Across the front of a robot stand lies a steel box tube, on whose edge parts are welded. Its open ends would collect spatter and show sharp edges at shin height. One of these parts closes each end.

- The tube is 260 × 140 mm outside, with 8 mm walls and 12 mm outside corner radius, sawn square at 753 mm.
- The closed beam may be at most 770 mm long.
- Nothing may stand out beyond the tube's sides, the weld included.
- It carries no working load, but must take kicks and knocks from pallet trucks.
- It is painted with the stand.
- 600 a year.

A flat plate, laser-cut from S235, welds straight to the tube and needs no tool. At 6 mm it is close to the wall's thickness, so it stands knocks and takes the welding heat much as the tube does. Two of them make the beam 765 mm long, inside the 770 allowed.

The outline is the tube's own, drawn in by 4 mm all round: 252 × 132 mm with 8 mm corners. Its edge then runs along the middle of the 8 mm wall. Half the wall supports the plate and the other half is a ledge for a fillet weld, which stays inside the tube's outline. A plate of the full 260 × 140 would leave no ledge, and its weld would have to be ground flush.

The model, in OpenSCAD:

```openscad
// Beam cap.

$fn = 96;

beam_deep = 260;
beam_high = 140;
beam_r = 12;
beam_cap_thick = 6;
beam_cap_inset = 4;

module rounded_rect(x, y, r) {
    offset(r = r)
        square([x - 2 * r, y - 2 * r], center = true);
}

linear_extrude(beam_cap_thick)
    rounded_rect(
        beam_deep - 2 * beam_cap_inset,
        beam_high - 2 * beam_cap_inset,
        beam_r - beam_cap_inset
    );
```
